- Housing of a sensor that catches slow ions in orbit. It must conduct, and screen the collector from all sides but the front.
- It screws into an M6 thread 11 deep, in a foot. Datum: that foot's face.
- Inside sits a bonded insulator, 16 across and 8 long, with a 20 mm flange. On it stands the collector, 30 across, whose top is 12 above the flange's seat.
- Under the insulator, 8 mm of room is needed for a screw head, a tag and a 2 mm lead, which leaves sideways through a 5 mm bush.
- A grid, 35.4 across and 0.5 thick, is bonded in front, at least 5 clear of the collector.
- A ground cap closes the mouth: its plug is 35.8 across and 4 long, with an O-ring for a 36 bore. It pulls off with 30 N.
- Room: 50 across, 60 tall. One a year.

Everything here is round and shares one axis, so the housing is a single turning in 6061-T6, with its M6 stud in one piece. The stud is 9 long, with a relief under the shoulder so that the can seats flat.

The inside steps down from the mouth. First comes 36 mm for the cap, 8 deep, so the plug stops well short of the grid. A ledge follows, where the bore narrows to 33; the grid rests on 1.2 mm of it and takes the can's potential. The 33 bore clears the collector by 1.5 all round and ends 28 below the rim, which puts 8 mm between collector and grid. Last comes the insulator's well, 16.3 across for a thin glue line and 16 deep, so half its depth is left for the lead.

With an 8 mm floor the can stands 52 tall. At 44 across, its wall is 4 mm at the mouth. The lead's 5 mm hole is drilled in a jig.

CAD program (CadQuery, mm):

```python
"""Ion trap."""

import cadquery as cq

PITCH = {2: 0.4, 2.5: 0.45, 3: 0.5, 4: 0.7, 5: 0.8, 6: 1, 8: 1, 10: 1.5, 16: 1}  # M8 and M16 are fine threads
LEAD_IN = 0.5
BOND = 0.3
SMALL_LEAD_HOLE = 5
RED_CAP_PLUG = 36
TRAP_D = 44
TRAP_H = 52
TRAP_BORE = 33
TRAP_DEEP = 28
GRID_DEEP = 8
INSULATOR = (16, 8)
WELL_DEEP = 16
WELL_LEAD = 11.5


def turn(profile):
    """A body of revolution about z, from (radius, z) corners."""
    return cq.Workplane("XZ").polyline(profile).close().revolve(360, (0, 0), (0, 1))


def stud(m, length):
    """The profile of a threaded stud that hangs from z = 0, tip first, with its relief."""
    p = PITCH[m]
    return [(m / 2 - 0.7 * p, -length), (m / 2, 0.7 * p - length), (m / 2, -2), (m / 2 - 0.7 * p, -2), (m / 2 - 0.7 * p, 0)]


def well(mouth):
    """The inner profile under an electrode's insulator, from its mouth to the axis."""
    bore = (INSULATOR[0] + BOND) / 2
    return [(bore + LEAD_IN, mouth), (bore, mouth - LEAD_IN), (bore, mouth - WELL_DEEP), (0, mouth - WELL_DEEP)]


r, mouth, bore = TRAP_D / 2, RED_CAP_PLUG / 2, TRAP_BORE / 2
can = turn([(0, -9), *stud(6, 9), (r - 1, 0), (r, 1), (r, TRAP_H), (mouth + LEAD_IN, TRAP_H), (mouth, TRAP_H - LEAD_IN), (mouth, TRAP_H - GRID_DEEP),
            (bore, TRAP_H - GRID_DEEP), (bore, TRAP_H - TRAP_DEEP), *well(TRAP_H - TRAP_DEEP)])
well_lead = (
    cq.Workplane("YZ", origin=(-r, 0, TRAP_H - TRAP_DEEP - WELL_LEAD))
    .circle(SMALL_LEAD_HOLE / 2)
    .extrude(r)
)

result = can.cut(well_lead)
```
